A safety latch on a lifting hook needs a fixed pivot on the hook's shank, without a hole in the shank. Datum: the pivot axis.

Requirements:

- The shank is an 18 mm round of 42CrMo4. Its axis crosses 18 mm below the pivot, square to it. It is hardened and coated after this part is on.
- The pivot pin is 7.9 mm thick and enters from one side.
- The latch swings 57° round this part. A slot 6.6 mm wide in its heel must pass it, and above the pivot there is room out to a 9 mm radius.
- A spring coil of 13.7 mm outside diameter lies on each side, from 3.9 mm off the mid-plane outward. The coils come within 1 mm of the shank's top, so the joint to the shank must stay clear of them.
- The pin pushes with 1.4 kN, nearly all of it along the shank.
- 10,000 a year, for outdoor use.

A plate standing on edge fits the latch's slot and takes the 1.4 kN along its length. It is laser cut from 6 mm S355, which welds well and leaves 0.3 mm a side in the slot. The pin's bearing pressure is only 1,400 / (7.9 x 6) = 30 MPa.

The top is an 8 mm radius about the pivot, inside the 9 mm allowed. Below it, 45° slopes widen to a foot 25 mm long. A milled saddle of 9 mm radius seats the foot on the shank without a root gap.

The coils leave little height for a weld. The lowest 4 mm of the plate is therefore milled down to 4 mm thick, with round ends, so that a 3 mm fillet can run all round the foot beneath them. A 1 mm radius softens the step. The 42CrMo4 of the shank does not weld as readily as S355: it is preheated to about 250 °C, or it can crack beside the bead.

The 8 mm hole is drilled and reamed after welding, so that weld distortion cannot tilt it. A small countersink on the entry side leads the pin in. The hole is plugged while the shank is coated: powder coat, about 0.08 mm thick on each wall, would take up the pin's 0.1 mm of play.

The part in FreeCAD (millimetres):

```python
"""Lug."""

import math

import FreeCAD as App
import Part
from FreeCAD import Vector

BAR_D = 18
PIVOT = Vector(-22.5, 18, 0)  # from the middle of the shank's axis, x along it; the lug itself is drawn with the pivot at its origin
LUG_T = 6
LUG_R = 8  # stays in the heel's slot over the whole swing
LUG_BASE, FOOT_SLOPE, KNEE_R = 27, 45, 4  # as cut from plate
LUG_HEIGHT, SADDLE_STOCK = PIVOT.y - BAR_D / 2, 0.5  # the saddle seats the lug on the bar
FOOT_LENGTH, FOOT_T = 25, 4  # the weld bead that fills out the foot and blends it into the bar is left out
REBATE_H, REBATE_R = 4, 1  # room round the foot for the weld, clear of spring and heel
PIVOT_HOLE, HOLE_MOUTH = 8, 8.6  # diameters of the hole and of its countersink


def lug_plate():
    height = LUG_HEIGHT + SADDLE_STOCK
    base = LUG_BASE / 2
    top = base - height / math.tan(math.radians(FOOT_SLOPE))
    z = -LUG_T / 2
    outline = Part.makePolygon([
        Vector(-base, -height, z),
        Vector(base, -height, z),
        Vector(top, 0, z),
        Vector(-top, 0, z),
        Vector(-base, -height, z),
    ])
    foot = Part.Face(outline).extrude(Vector(0, 0, LUG_T))
    eye = Part.makeCylinder(LUG_R, LUG_T, Vector(0, 0, z))
    eye = eye.rotated(Vector(0, 0, 0), Vector(0, 0, 1), -90)  # seam inside the foot
    plate = foot.fuse(eye).removeSplitter()
    knees = [
        e for e in plate.Edges
        if abs(e.CenterOfMass.z) < 1e-6 and e.CenterOfMass.y > -height / 2
    ]
    return plate.makeFillet(KNEE_R, knees)


# Saddle
saddle = Part.makeCylinder(BAR_D / 2, 2 * LUG_BASE, Vector(-LUG_BASE, -PIVOT.y, 0), Vector(1, 0, 0))

# Rebate round the foot
rebate_y = REBATE_H - LUG_HEIGHT
end_r = FOOT_T / 2
end_x = FOOT_LENGTH / 2 - end_r
slot = Part.Wire([
    Part.LineSegment(Vector(-end_x, rebate_y, -end_r), Vector(end_x, rebate_y, -end_r)).toShape(),
    Part.Arc(
        Vector(end_x, rebate_y, -end_r),
        Vector(end_x + end_r, rebate_y, 0),
        Vector(end_x, rebate_y, end_r),
    ).toShape(),
    Part.LineSegment(Vector(end_x, rebate_y, end_r), Vector(-end_x, rebate_y, end_r)).toShape(),
    Part.Arc(
        Vector(-end_x, rebate_y, end_r),
        Vector(-end_x - end_r, rebate_y, 0),
        Vector(-end_x, rebate_y, -end_r),
    ).toShape(),
])
rebate = Part.makeCylinder(LUG_BASE, LUG_HEIGHT, Vector(0, rebate_y, 0), Vector(0, -1, 0))
rebate = rebate.cut(Part.Face(slot).extrude(Vector(0, -LUG_HEIGHT, 0)))
rebate = rebate.makeFillet(
    REBATE_R, [e for e in rebate.Edges if abs(e.CenterOfMass.y - rebate_y) < 1e-6]
)

pivot_hole = Part.makeCylinder(PIVOT_HOLE / 2, 2 * LUG_T, Vector(0, 0, -LUG_T))
mouth_r = HOLE_MOUTH / 2
countersink = Part.makeCone(0, mouth_r, mouth_r, Vector(0, 0, LUG_T / 2 - mouth_r))  # 90 degrees

lug = lug_plate().cut(saddle).cut(rebate).cut(pivot_hole).cut(countersink)

result = lug
Part.show(result)
```
